Each planet gear of our gearbox turns on one of these, and loose needles roll directly on it. Measure from the front face of the carrier disc.

The disc is 7.5 mm thick, with a ground 6.48 mm hole right through; nothing holds the far end. Behind the disc come a washer 0.46 mm thick with a 6.6 mm bore, the planet, 8 mm wide with a bore of 8.51 mm, and a second such washer. The planet wants 0.2 mm of play endwise. Between planet and pin lie 23 needles of 1 × 7.8 mm. The whole stack must stay on the pin. A fixed wall stands 18.15 mm from the datum.

The planet pushes sideways with up to 480 N at its middle and spins at up to 13,300 rpm. We use 15,000 a year.

Needles need a hard, ground track, so the pin is 100Cr6, hardened through to 60 HRC. At 15,000 a year it is headed from wire, and the head keeps washers, needles and planet on without a separate ring.

One diameter, 6.5 mm h5, serves as raceway and as press fit, 0.02 mm over the carrier's hole. The length under the head is the sum of the stack: 7.5 + 0.46 + 8 + 0.2 + 0.46 = 16.62 mm. The head is 8.5 mm across, well over the washer's bore, and 1 mm thick, which leaves 0.53 mm to the wall.

The load acts 4.56 mm from the disc: 480 × 4.56 / 27 mm³ = 81 MPa of bending, little for this steel. Under the head a neck of 6.4 mm, 0.8 mm long, gives the grinding wheel its run-out. The other end is chamfered to enter the hole.

CAD program (build123d, mm):

```python
"""Planet pin. z = 0 is the end in the carrier."""

from build123d import *

SMALL_LEAD_IN = 0.3
PLANET_WIDTH = 8  # a little more than its needles
OUT_BEARING = (17, 35, 10)  # bore, outside, width
FRONT_BEARING_AT = -1
SNAP_RING = dict(t=1.5, width=2.3, gap=6)  # SB 30 and SB 35, without lugs
SPACER_T = 1.4  # graded for 100 to 300 N of preload: the rated side load then moves the planets by less than 0.02
PRELOAD_SHIFT = (SNAP_RING["t"] - SPACER_T) / 2  # of each inner ring against its outer ring
SNAP_RING_AT = FRONT_BEARING_AT + OUT_BEARING[2]
REAR_BEARING_AT = SNAP_RING_AT + SNAP_RING["t"]
REAR_INNER_AT = REAR_BEARING_AT - PRELOAD_SHIFT
SHOULDER_AT = REAR_INNER_AT + OUT_BEARING[2]
SHOULDER_HEIGHT = 0.4  # keeps the disc off the outer ring
DISC_T = 7.5
PIN_D = 6.5  # h5 raceway of the needles
PIN_HEAD_D = 8.5  # keeps planet, needles and washers on
PIN_HEAD = 1
PIN_NECK_D = PIN_D - 0.1  # run-out for the grinding wheel under the head
PIN_NECK = 0.8
THRUST_T = 0.46  # hard strip, 26 gauge
PLANET_PLAY = 0.2  # along the pin
DISC_AT = SHOULDER_AT + SHOULDER_HEIGHT
DISC_BACK_AT = DISC_AT + DISC_T
PLANET_AT = DISC_BACK_AT + THRUST_T + PLANET_PLAY / 2
REAR_THRUST_AT = PLANET_AT + PLANET_WIDTH + PLANET_PLAY / 2
PIN_LENGTH = REAR_THRUST_AT + THRUST_T - DISC_AT  # under the head; the pins are pressed in until they meet an anvil on the disc's front


def section(*corners):
    """The half section of a round piece, from (diameter, z) corners."""
    with BuildSketch(Plane.XZ) as half:
        with BuildLine():
            Polyline(*[(d / 2, z) for d, z in corners], close=True)
        make_face()
    return half.sketch


def rims(piece, *places):
    """The circular edges about z at these (diameter, z)."""
    rounds = piece.edges().filter_by(GeomType.CIRCLE)
    return [e for d, z in places for e in rounds
            if abs(2 * e.radius - d) < 1e-4 and (e.arc_center - Vector(0, 0, z)).length < 1e-4]


neck_from, top = PIN_LENGTH - PIN_NECK, PIN_LENGTH + PIN_HEAD
with BuildPart() as pin:
    revolve(section((0, 0), (PIN_D, 0), (PIN_D, neck_from), (PIN_NECK_D, neck_from), (PIN_NECK_D, PIN_LENGTH),
                    (PIN_HEAD_D, PIN_LENGTH), (PIN_HEAD_D, top), (0, top)), Axis.Z)
    chamfer(rims(pin, (PIN_D, 0), (PIN_HEAD_D, top)), SMALL_LEAD_IN)

result = pin.part
```
